A small robot's wheel needs an axle that takes its side knocks and passes on a gear motor's torque without pushing on the motor. Put zero at the inner face of the inner bearing, z toward the wheel.

Two bearings with 6 mm bores sit at z = 0 to 5 and 15 to 20, with a sleeve between them and a 2 mm spacer outside. The wheel's bore runs from z = 22 to 40.5; it is 6.2 mm round with two flats 5.2 mm apart. An M3 screw through the wheel, its tip at z = 34.4, must clamp the whole stack. The motor's 3 mm D shaft, 2.5 mm over its flat, reaches from z = -5.2 to 4.8, and screw heads on the motor's mount come up to z = -1.7. The floor can press with 74 N at z = 43, and the motor stalls at 0.06 N m. Quantity: 100 a year.

Bending at the outer bearing sizes it: 74 N × 25.5 mm = 1,890 N mm. On a 5.98 mm journal, with a section modulus of 21 mm³, that is 90 MPa. Aluminium 6061-T6 yields at about 275, so steel isn't needed.

The axle is turned from bar in two set-ups. A head 8 mm across and 1 mm long stops the inner bearing, so the end screw can clamp bearings, sleeve, spacer and wheel against it. At 1 mm it stays 0.7 mm clear of the motor's screw heads.

Two flats, 5 mm apart, start at z = 21.5, just under the spacer, and drive the wheel. The far end is tapped M3, 8 mm deep.

The motor end has a milled D socket, 3.06 mm across and 6.8 mm deep. The shaft enters it by 5.8 mm and stops 1 mm short of the bottom, so thrust can't reach the gearbox. A 1.5 mm wide relief clears the D's corners for the cutter.

The model, in CadQuery:

```python
"""Stub axle. Axis z, outward; z = 0 is the shoulder for the inner bearing."""

import cadquery as cq

WHEEL_X = 87.8
WHEEL_W = 28.4
BEARING_BORE = 6
BEARING_W = 5
JOURNAL_D = BEARING_BORE - 0.02
SPACER_D = 8
SPACER_L = 2
SLEEVE_L = 10
AXLE_L, AXLE_FLATS, AXLE_HEAD_L = 40, 5, 1
AXLE_SOCKET_D, AXLE_SOCKET_FLAT, AXLE_SOCKET_DEPTH, AXLE_RELIEF_D = 3.06, 1.04, 6.8, 1.5  # sliding fit on the N20's D shaft
AXLE_THREAD, AXLE_DRILLED, AXLE_CHAMFER = 8, 10, 0.3
WHEEL_FACE_X = WHEEL_X - WHEEL_W / 2
OUTER_BEARING_X = WHEEL_FACE_X - SPACER_L - BEARING_W
INNER_BEARING_X = OUTER_BEARING_X - SLEEVE_L - BEARING_W
AXLE_FLAT_Z = WHEEL_FACE_X - INNER_BEARING_X - 0.5
AXLE_RELIEF = (AXLE_RELIEF_D / 2 - AXLE_SOCKET_FLAT, 1.1)  # the socket's two corners
M3_CORE = 2.5


def drilled(d, depth):
    """A blind hole from z = 0 down, with the drill's point."""
    return (
        cq.Workplane("XZ")
        .polyline([(0, 0), (0, -depth - 0.3 * d), (d / 2, -depth), (d / 2, 0)])
        .close()
        .revolve(360, (0, 0, 0), (0, 1, 0))
    )


r, head_r, c = JOURNAL_D / 2, SPACER_D / 2, AXLE_CHAMFER
axle = (
    cq.Workplane("XZ")
    .polyline([(0, -AXLE_HEAD_L), (head_r - c, -AXLE_HEAD_L), (head_r, c - AXLE_HEAD_L), (head_r, 0),
               (r, 0), (r, AXLE_L - c), (r - c, AXLE_L), (0, AXLE_L)])
    .close()
    .revolve(360, (0, 0, 0), (0, 1, 0))
)
flats = (
    cq.Workplane("XY", origin=(0, 0, AXLE_FLAT_Z))
    .rarray(1, AXLE_FLATS + 2, 1, 2)
    .box(2 * BEARING_BORE, 2, AXLE_L, centered=(True, True, False))
)
thread = cq.Workplane("XY", origin=(0, 0, AXLE_L)).circle(3 / 2).extrude(-AXLE_THREAD)
axle = axle.cut(flats).cut(drilled(M3_CORE, AXLE_DRILLED).translate((0, 0, AXLE_L))).cut(thread)

# The motor's D shaft slides in this socket: it gives torque, and takes no thrust from the wheel
socket_profile = (
    cq.Sketch()
    .circle(AXLE_SOCKET_D / 2)
    .push([(-AXLE_SOCKET_FLAT - AXLE_SOCKET_D / 2, 0)])
    .rect(AXLE_SOCKET_D, AXLE_SOCKET_D, mode="s")
    .reset()
    .push([(AXLE_RELIEF[0], 0)])
    .slot(2 * AXLE_RELIEF[1], AXLE_RELIEF_D, angle=90)
    .reset()
    .clean()
)
socket = (
    cq.Workplane("XY", origin=(0, 0, -AXLE_HEAD_L))
    .placeSketch(socket_profile)
    .extrude(AXLE_SOCKET_DEPTH)
)
lead_in = cq.Solid.makeCone(
    AXLE_SOCKET_D / 2 + c, 0, AXLE_SOCKET_D / 2 + c, pnt=cq.Vector(0, 0, -AXLE_HEAD_L)
)

result = axle.cut(socket).cut(cq.Workplane(obj=lead_in))
```
